We need a pull rod between two floating bars in a robot hand. It carries the combined pull of four fingers, 172 N at most, always in tension.

Each end holds a spherical plain bearing: race 7 mm across and 3 mm wide, ball 5 mm wide, on an M3 screw. The bearing centres are 42.9 mm apart. At rest the two screws are 9.5° out of parallel, and the bars tilt further as fingers stop one by one.

Each bar's face lies 2.5 mm from its bearing's centre, so the rod must not touch it at rest. The space is dry and clean. We build 20 a year.

The rod is a straight tension member, so a flat strip does the job: 7075 aluminium, 3 mm thick like the races, laser-cut. Both bearing seats are then reamed in one jig, which fixes the 42.9 mm.

The shank is 4.5 mm wide: 172 / (4.5 × 3) = 13 MPa. The eyes are 9.5 mm across. With a 6.97 mm seat they keep 1.26 mm of wall on each side, so the pull gives 172 / (2 × 1.26 × 3) = 23 MPa there. The seat is 0.03 mm under the race for a press fit, with a 0.3 mm lead-in on one face. Blends of 6 mm radius join eyes and shank.

Set halfway between the two screw directions, the rod leans about 5° to each bar. The rim of its eye then comes about 2 mm from the centre plane, and the bar is at 2.5 mm.

The model, in CadQuery:

```python
"""Rod HG."""

import math
import cadquery as cq

M3 = 3
TIGHT = 0.03
LEAD = 0.3
LARGE = dict(d=5.8, bore=M3, width=5, collar=3.9, eye=9, thick=3)
RACE_D, BEARING_ROD_W = 7, 4.5
TREE_Z = -14.5
# arms: to the little finger's side and the thumb's; the end pins lead the middle one, which steadies the bar
BAR_H = dict(at=(-46, -3.5, TREE_Z), yaw=2, pitch=0, roll=0, arms=(-11.5, 15.5), lead=0)
BAR_G = dict(at=(-3, -18, -12), yaw=-7, pitch=-3, roll=9, arms=(-12, 12), lead=2)  # this bar hangs on balls, in the line of pull


def bar_frame(bar):
    return (
        cq.Location(bar["at"])
        * cq.Location((0, 0, 0), (0, 0, 1), bar["yaw"])
        * cq.Location((0, 0, 0), (0, 1, 0), bar["pitch"])
        * cq.Location((0, 0, 0), (1, 0, 0), bar["roll"])
    )


def bar_pin(bar, end):
    """A frame under the bar's end (-1, 1) or middle (0), with z out of it."""
    place = (bar["lead"], bar["arms"][end > 0], 0) if end else (0, 0, 0)
    return bar_frame(bar) * cq.Location(place) * FLIP


FLIP = cq.Location((0, 0, 0), (1, 0, 0), 180)
HG_BALLS = [pin * cq.Location((0, 0, LARGE["width"] / 2)) for pin in (bar_pin(BAR_H, -1), bar_pin(BAR_G, 0))]


def two_eyes(length, eye, width, thick, blend):
    shank = cq.Workplane("XY").box(length, width, thick, centered=(False, True, True))
    return (
        cq.Workplane("XY", origin=(0, 0, -thick / 2))
        .pushPoints([(0, 0), (length, 0)])
        .circle(eye)
        .extrude(thick)
        .union(shank)
        .edges("|Z")
        .filter(lambda e: abs(e.Center().y) > 0.5)
        .fillet(blend)
    )


def bearing_rod(length):
    bore = RACE_D - TIGHT
    return (
        two_eyes(length, LARGE["eye"] / 2 + 0.25, BEARING_ROD_W, LARGE["thick"], 6)
        .faces(">Z")
        .workplane(origin=(0, 0, 0))
        .pushPoints([(0, 0), (length, 0)])
        .cskHole(bore, bore + 2 * LEAD, 90)
    )


result = bearing_rod(math.dist(*(ball.toTuple()[0] for ball in HG_BALLS)))
```
